Behind the cutter of a stump grinder hangs a rubber curtain, 390 mm wide, that stops chips and stones. I need the bar it is screwed to.

The bar closes the rear end of the chip guard: two welded steel aprons, left and right of the boom. Measured from the boom's middle, their outer faces are at 195 mm and their side legs are 4 mm thick and 38 mm deep. The boom's two side plates, between 49 and 55 mm from the middle, end in the same plane. The curtain is held by M8 screws with lock nuts on the cutter's side of the bar, 15 mm across the corners at most; a spanner has to reach them. Constant hail of chips. 150 a year.

A flat bar is enough: S355, 5 mm thick, laser-cut with its holes and welded across the ends of the aprons.

It is 394 mm long, 2 mm past the aprons on each side, and 44 mm high, 6 mm more than their legs. Both overhangs give the weld a ledge.

Five 9 mm holes lie at 80 mm pitch on the bar's centreline, one of them in the middle. That pitch holds the curtain flat, and it also keeps the nuts free: the middle one sits between the boom's side plates, the next ones 17 mm outside them, and the outer ones at 160 mm stay 23 mm inside the legs. The corners are rounded to 3 mm.

The model, in build123d:

```python
"""Flap bar."""

from build123d import *

CLEAR = {3: 3.4, 4: 4.5, 5: 5.5, 6: 6.6, 8: 9, 10: 11, 12: 13.5, 16: 17.5}  # clearance holes
APRON_Y = 195
STRIP_Z = -22
BAR_T = 5
REAR_FLAP_SCREWS = (-160, -80, 0, 80, 160)


def holes(d, spots):
    """Round holes in the sketch that is open."""
    with Locations(*spots):
        Circle(d / 2, mode=Mode.SUBTRACT)


length = 2 * APRON_Y + 4
height = -2 * STRIP_Z
t = BAR_T
spots = REAR_FLAP_SCREWS

with BuildPart() as bar:
    with BuildSketch():
        RectangleRounded(length, height, 3)
        holes(CLEAR[8], [(x, 0) for x in spots])
    extrude(amount=t)

result = bar.part
```
